A powered freezer lid needs clear panes, one above and one below its steel frame, so that people can see the stock. Both are the same piece; that makes 200 a year.

The frame measures 690 x 538 mm outside, of flat tubes 30 mm wide and 15 mm high. Underneath, a gasket sits on the same tubes, and its inner edge is 19 mm in from the frame's outside. With the lid shut there are 6 mm between frame and freezer rim. One side sees -18 °C, the other up to 25 °C. The lid's motor is small, so keep each pane under 0.7 kg. Broken pieces must never land in the food. Nothing presses on the pane but its own weight and a cleaning cloth.

Weight and breakage rule out glass: at 4 mm it would weigh about 3.2 kg. Acrylic is light but brittle in the cold. Polycarbonate stays tough, and at 1.5 mm a pane weighs 648 x 496 x 1.5 mm x 1.2 g/cm³ = 0.58 kg. It is cut with a router, with 3 mm corner radii, because a laser chars and browns the edges of polycarbonate.

The size follows from the gasket. Each edge sits 21 mm in from the frame's outside, which clears the gasket by 2 mm and leaves a 9 mm lap on the tube for foam tape. Foam suits it better than a hard glue, because over 43 K the pane changes about 1.5 mm more in length than the steel. There are no holes to start cracks.

Under the frame the pane takes 1.5 of the 6 mm above the rim. A sheet this thin sags by some millimetres; both panes do so alike, and the air gap between them remains.

The model, in OpenSCAD:

```openscad
// Lid pane.

$fn = 96;

FREEZER_X = [-255, 425];
FREEZER_Y = [30, 568];
LID_OVER = 5;
LID_PANE_T = 1.5;
LID_PANE_IN = 21;
LID_PANE_R = 3;
LID_X = [FREEZER_X[0] - LID_OVER, FREEZER_X[1] + LID_OVER];

function length(ends) = ends[1] - ends[0];

LID_SIZE = [length(LID_X), length(FREEZER_Y)];

module rounded_rectangle(size, r) {
    offset(r = r)
        square([size[0] - 2 * r, size[1] - 2 * r], center = true);
}

module pane() {
    linear_extrude(height = LID_PANE_T)
        rounded_rectangle([LID_SIZE[0] - 2 * LID_PANE_IN, LID_SIZE[1] - 2 * LID_PANE_IN], LID_PANE_R);
}

pane();
```
